In a servo's gear train this pinion drives the output gear and carries the wheel that drives it. Take the lower end of its teeth as zero, z up. The output gear (module 0.5, 34 teeth, shift −0.5) is 11.25 mm away with teeth from 0.2 to 4.7, and loads it with 577 N at stall. The carried wheel, 2.3 mm thick, sits at 5.05 to 7.35, brings 1.5 N·m and adds 209 N at 40° to that load. Bronze bushes of 3.0 mm bore stand at −5.75 to −3.85 and 7.4 to 10.4, the upper in a blind hole that ends at 11.0 and with its bore countersunk 0.3 mm at the lower end. Between −3.8 and −0.05 another gear with a 3.01 mm bore, countersunk 0.3 mm at the upper end, turns freely on this part's axis at up to 4,260 rpm. The motor's face is at −5.8. It runs greased at up to 343 rpm; 2,000 a year.

Bending decides this part. The lower bush takes about 310 N, some 4.4 mm from the end of the tooth shoulder's fillet, and a 2.98 mm journal has a section modulus of 2.6 mm³: about 530 MPa. So the teeth are cut solid on the shaft, without a bore, and both journals have 0.3 mm root fillets.

The steel is 16MnCr5, turned, hobbed and case-hardened. Both journals are then ground in one holding, which keeps them in line, with 0.02 mm of play in the bushes.

The lower journal is 5.6 mm long, to carry the free gear and reach 1.75 mm into its 1.9 mm bush, and ends 0.2 mm above the motor. The upper is 2.95 mm.

Eleven teeth with +0.5 shift have a 4.75 mm root. Over the top 2.3 mm they are turned down to 5.9 mm, leaving a toothed stub for the wheel and a shoulder for it to seat on. The teeth themselves then carry the 1.5 N·m.

The part in build123d (millimetres):

```python
"""Third pinion. At stall the two meshes push it with 750 N: 530 MPa of bending at the lower shoulder, and up to 75 MPa on the bushes."""

from collections import namedtuple
from math import acos, cos, pi, radians, sin, tan
from build123d import *

Gear = namedtuple("Gear", "module teeth shift backlash")
PRESSURE_ANGLE, BACKLASH, TOPPING, TOOTH_CHAMFER = 20, 0.02, 0.1, 0.15  # a pinion's tips are topped by a tenth of the module


def gear_pair(module, few, many, shift, backlash=BACKLASH):
    return Gear(module, few, shift, backlash), Gear(module, many, -shift, backlash)


THIRD_PINION, OUTPUT_WHEEL = gear_pair(0.5, 11, 34, 0.5, BACKLASH / 2)


def tip_r(gear):
    return gear.module * (gear.teeth / 2 + 1 + gear.shift - (TOPPING if gear.shift > 0 else 0))


def root_r(gear):
    return gear.module * (gear.teeth / 2 - 1.25 + gear.shift)


FIRST_FACE, SECOND_FACE, THIRD_FACE, OUTPUT_FACE = 1.4, 1.7, 2.3, 4.5
FACE_GAP = 0.35
Z_FIRST, Z_OUTPUT = 25.6, 29.6  # undersides of the wheels
Z_SECOND, Z_THIRD = Z_FIRST + FIRST_FACE + FACE_GAP, Z_OUTPUT + OUTPUT_FACE + FACE_GAP
Z_THIRD_PINION, Z_GEAR_TOP = Z_SECOND + SECOND_FACE + FACE_GAP, Z_THIRD + THIRD_FACE
THIRD_PINION_L = Z_GEAR_TOP - Z_THIRD_PINION
THIRD_STUB_D = 5.9
AXLE_D = 2.98
AXLE_CHAMFER = 0.2
AXLE_FILLET = 0.3
TOP_AXLE_L = 2.95
LOW_AXLE_L = 5.6


def polar(radius, angle):
    return radius * cos(angle), radius * sin(angle)


def tooth_outline(gear, tip, thinner=0.0, room=0.0):
    """Involute teeth up to the radius tip, with rounded roots; one tooth points along +x. room raises the roots and crowns the tips."""
    alpha, pitch = radians(PRESSURE_ANGLE), 2 * pi / gear.teeth
    base = gear.module * gear.teeth / 2 * cos(alpha)
    root = root_r(gear) + room
    foot = root + gear.module / 4
    thickness = gear.module * (pi / 2 + 2 * gear.shift * tan(alpha)) - gear.backlash - thinner

    def half(radius):
        roll = acos(min(base / radius, 1))
        return thickness / (gear.module * gear.teeth) + tan(alpha) - alpha - tan(roll) + roll

    start = max(base, foot)
    radii = [start + (tip - start) * share for share in (0, 0.15, 0.4, 0.7, 1)]
    with BuildSketch() as outline:
        with BuildLine():
            for turn in (n * pitch for n in range(gear.teeth)):
                for side in (-1, 1):
                    Spline([polar(r, turn + side * half(r)) for r in radii])
                    if foot < base:
                        Line(polar(foot, turn + side * half(base)), polar(base, turn + side * half(base)))
                ThreePointArc(polar(tip, turn - half(tip)), polar(tip + room, turn), polar(tip, turn + half(tip)))
                ThreePointArc(polar(foot, turn + half(start)), polar(root, turn + pitch / 2), polar(foot, turn + pitch - half(start)))
        make_face()
    return outline.sketch


def tooth_gaps(gear):
    with BuildSketch() as gaps:
        Circle(tip_r(gear) + 1)
        add(tooth_outline(gear, tip_r(gear) + gear.module / 20), mode=Mode.SUBTRACT)
    return gaps.sketch


def section(points):
    """Half of a round piece's section, from (radius, z) points."""
    with BuildSketch(Plane.XZ) as half:
        with BuildLine():
            Polyline(points, close=True)
        make_face()
    return half.sketch


def pinion_profile(gear, length, stub_d, stub_l):
    """The stub, on which the wheel sits, is at the top."""
    shoulder = length - stub_l
    return [(tip_r(gear) - TOOTH_CHAMFER, 0), (tip_r(gear), TOOTH_CHAMFER), (tip_r(gear), shoulder), (stub_d / 2, shoulder),
            (stub_d / 2, length - TOOTH_CHAMFER), (stub_d / 2 - TOOTH_CHAMFER, length)]


THIRD_PINION_PROFILE = pinion_profile(THIRD_PINION, THIRD_PINION_L, THIRD_STUB_D, THIRD_FACE)


def blank(profile, bore=0.0):
    return section([(bore / 2, profile[0][1]), *profile, (bore / 2, profile[-1][1])])


def pinion_part(gear, profile):
    with BuildPart() as pinion:
        revolve(blank(profile), Axis.Z)
        extrude(tooth_gaps(gear), profile[-1][1], mode=Mode.SUBTRACT)
    return pinion.part


def axle(length, root_fillet=0.0):
    """A pinion's ground journal, going up from z = 0."""
    with BuildPart() as journal:
        with BuildSketch(Plane.XZ):
            Rectangle(AXLE_D / 2, length, align=(Align.MIN, Align.MIN))
            if root_fillet:
                Rectangle(AXLE_D / 2 + root_fillet, root_fillet, align=(Align.MIN, Align.MIN))
                with Locations((AXLE_D / 2 + root_fillet, root_fillet)):
                    Circle(root_fillet, mode=Mode.SUBTRACT)
        revolve(axis=Axis.Z)
        chamfer(journal.edges().group_by(Axis.Z)[-1], AXLE_CHAMFER)
    return journal.part


with BuildPart() as pinion:
    add(pinion_part(THIRD_PINION, THIRD_PINION_PROFILE))
    add(axle(LOW_AXLE_L, AXLE_FILLET), rotation=(180, 0, 0))
    with Locations((0, 0, THIRD_PINION_L)):
        add(axle(TOP_AXLE_L, AXLE_FILLET))

result = pinion.part
```
